A water tray carries a polisher's platen and cools it from below. Circles are diameters in mm; angles start at the machine's right.

- Platen: 810, of 430 stainless, with a 180 bore. Its flat underside closes the tray and must stay flat within 0.02 mm. M8 threads: six on 204, eight on 442 from 22.5°, sixteen on 788.
- Hub below: spigot 99.88×5; six M12 on 150 from 0°; 12 mm dowels there at 90° and 210°; 11 mm water ports on 280, return 0°, supply 30°, each with an O-ring in the hub's face.
- Water: 15 l/min, 3 bar, 18 to 22 °C; from the tray it goes on to the slurry's cooler.
- Heat from the pad, at 41 °C: 1.3 kW at most.
- Load: 7.6 kN down, 1,100 N·m.
- Slurry, pH 10 to 11, wets the rim.
- Tray and platen are lifted together through the platen's bore, which an M8 screw on the axis later closes with a cap.
- 40 a year.

A tray that expanded differently from the platen would bend it, so I use the same 430 stainless. That alone doesn't keep the table flat under heat: 1.3 kW sets the platen's faces 4 K apart and domes it by 0.06 to 0.08 mm, where 0.02 mm is allowed. No cure lies within the brief, which fixes the heat, the platen's steel and the water. Whatever the channel's shape, that heat crosses the platen; insulation under it would leave the tray colder than the platen, and the two would bend each other. So the table misses its flatness at full heat, and the lead engineer has to choose before the tray is made. I propose a tempered water loop for the tray, with its own pump, heater and a small cooler to shed what it takes up, kept within 5 K of the pad instead of at 18 to 22 °C. That would leave the tray 0.3 kW to take and a dome of less than 0.02 mm. The slurry would have to carry off the other 1 kW, with its cooler fed straight from the cold supply; the pad would then run about 2 K warmer. The tray's ports and channel would suit that loop as they are. Without it, the polisher has to live with a dome of up to 0.08 mm. The 810 × 35 mm disc is turned, and the channel is then milled into its top.

The channel, 30 × 12 mm, winds outward through five rings and comes back radially to the return port. At 15 l/min the water moves at 0.7 m/s. O-rings of 5 mm cord seal inside and outside the rings.

Between the seals lie about 0.40 m², so 3 bar pushes platen and tray apart with 120 kN, or 4 kN for each of thirty screws on average. Eight of them stand on a 24 mm land between two rings, where they keep the platen from crowning. These carry the pressure halfway to the next rows and a little more, 8 to 10 kN each. Stainless M8 screws of class 70 yield at 16 kN; tightened to 12 kN, they keep the land shut. They pass through wet ground and need sealing washers.

All thirty heads are sunk 10 mm in the underside, beside the channel, whose floor is 23 mm thick. Two M12 threads near the axis take lifting eyes, within reach through the platen's bore.

CAD program (CadQuery, mm):

```python
"""Cooling tray. The water winds outward through five rings and comes back by the radial channel on +x."""

import math
import cadquery as cq

WATER_R = 140
WATER_RISER_D = 11
WATER_WAYS = [(0, 74), (30, 112)]  # return and supply: angle, and the height of the way in the hub, which isn't used here
TRAY_T = 35
TRAY_SCREW_R = 75
TRAY_EYE_R = 35
CHANNEL_R, CHANNEL_W, CHANNEL_DEPTH, CHANNEL_TURN = (140, 194, 248, 302, 356), 30, 12, 45
TRAY_DOWEL_ANGLES = (90, 210)
TRAY_SEALS = (230, 755)  # bores of the two O-rings, cord 5
PLATEN_D = 810
PLATEN_SCREW_RINGS, PLATEN_SCREW_SINK = [(102, 6), (394, 16)], 10
LAND_SCREW_R, LAND_SCREWS = (CHANNEL_R[1] + CHANNEL_R[2]) / 2, 8  # between two channels: they keep the water from crowning the platen
DOWEL_D = 12
DOWEL_PLAY = 0.02
CLEAR = {4: 4.5, 5: 5.5, 6: 6.6, 8: 9, 10: 11, 12: 13.5, 16: 17.5}
CENTRE = [(0, 0)]


def polar(radius, angle):
    return radius * math.cos(math.radians(angle)), radius * math.sin(math.radians(angle))


def bolt_circle(radius, count, start=0):
    return [polar(radius, start + 360 * k / count) for k in range(count)]


def holes(places, diameter, start, end):
    """The cutters of a group of holes, between two heights."""
    return cq.Workplane("XY", origin=(0, 0, start)).pushPoints(places).circle(diameter / 2).extrude(end - start)


def dry_screws():
    """Of the platen, on dry ground: inside the inner O-ring and outside the outer one."""
    return [place for radius, count in PLATEN_SCREW_RINGS for place in bolt_circle(radius, count)]


def land_screws():
    """Of the platen, between its O-rings; each has a seal under its head."""
    return bolt_circle(LAND_SCREW_R, LAND_SCREWS, 180 / LAND_SCREWS)


def platen_screws():
    return dry_screws() + land_screws()


def tray_dowels():
    return [polar(TRAY_SCREW_R, angle) for angle in TRAY_DOWEL_ANGLES]


def make_tray_disc():
    """The cooling tray as turned, with its register and the grooves of both O-rings."""
    disc = (
        cq.Workplane("XZ")
        .polyline([(0, 6), (50, 6), (50, 0), (PLATEN_D / 2 - 1, 0), (PLATEN_D / 2, 1), (PLATEN_D / 2, TRAY_T), (0, TRAY_T)])
        .close()
        .revolve(360, (0, 0, 0), (0, 1, 0))
    )
    for bore in TRAY_SEALS:
        groove = (
            cq.Workplane("XY", origin=(0, 0, TRAY_T - 3.9))
            .circle(bore / 2 + 5.8)
            .circle(bore / 2 - 0.8)
            .extrude(3.9)
        )
        disc = disc.cut(groove)
    return disc


floor, half = TRAY_T - CHANNEL_DEPTH, CHANNEL_W / 2
ends = [math.degrees(math.asin(CHANNEL_TURN / radius)) for radius in CHANNEL_R]


def ring_channel(radius, start, end):
    """A channel along an arc about the centre, with round ends."""
    middle = (start + end) / 2
    (x0, y0), (x1, y1) = polar(radius, start), polar(radius, end)
    (dx0, dy0), (dx1, dy1) = polar(half, start - 90), polar(half, end + 90)
    return (
        cq.Workplane("XY", origin=(0, 0, floor))
        .moveTo(*polar(radius + half, start))
        .threePointArc(polar(radius + half, middle), polar(radius + half, end))
        .threePointArc((x1 + dx1, y1 + dy1), polar(radius - half, end))
        .threePointArc(polar(radius - half, middle), polar(radius - half, start))
        .threePointArc((x0 + dx0, y0 + dy0), polar(radius + half, start))
        .close()
        .extrude(CHANNEL_DEPTH)
    )


def straight_channel(a, b):
    """A channel along x between two centres, with round ends."""
    return (
        cq.Workplane("XY", origin=(0, 0, floor))
        .center((a[0] + b[0]) / 2, (a[1] + b[1]) / 2)
        .slot2D(abs(b[0] - a[0]) + CHANNEL_W, CHANNEL_W)
        .extrude(CHANNEL_DEPTH)
    )


channels = cq.Workplane("XY")
for k, (radius, end) in enumerate(zip(CHANNEL_R, ends)):
    last = k == len(CHANNEL_R) - 1
    side = 1 if k % 2 else -1
    a, b = ((radius, 0), (WATER_R, 0)) if last else (polar(radius, side * end), polar(CHANNEL_R[k + 1], side * ends[k + 1]))
    ring = ring_channel(radius, end, 360 if last else 360 - end)
    channels = ring if k == 0 else channels.union(ring)
    channels = channels.union(straight_channel(a, b))

result = (
    make_tray_disc()
    .cut(channels)
    .cut(holes([polar(WATER_R, angle) for angle, _ in WATER_WAYS], WATER_RISER_D, 0, floor))
    .cut(holes(tray_dowels(), DOWEL_D + DOWEL_PLAY, 0, TRAY_T))
    .cut(holes(bolt_circle(TRAY_SCREW_R, 6), CLEAR[12], 0, TRAY_T))
    .cut(holes(platen_screws(), CLEAR[8], 0, TRAY_T))
    .cut(holes(platen_screws(), 15, 0, PLATEN_SCREW_SINK))
    .cut(holes(CENTRE, 8, 6, TRAY_T))
    .cut(holes(bolt_circle(TRAY_EYE_R, 2), 12, 6, TRAY_T))  # M12 for the eyes that lift tray and platen, under the cap
)
```
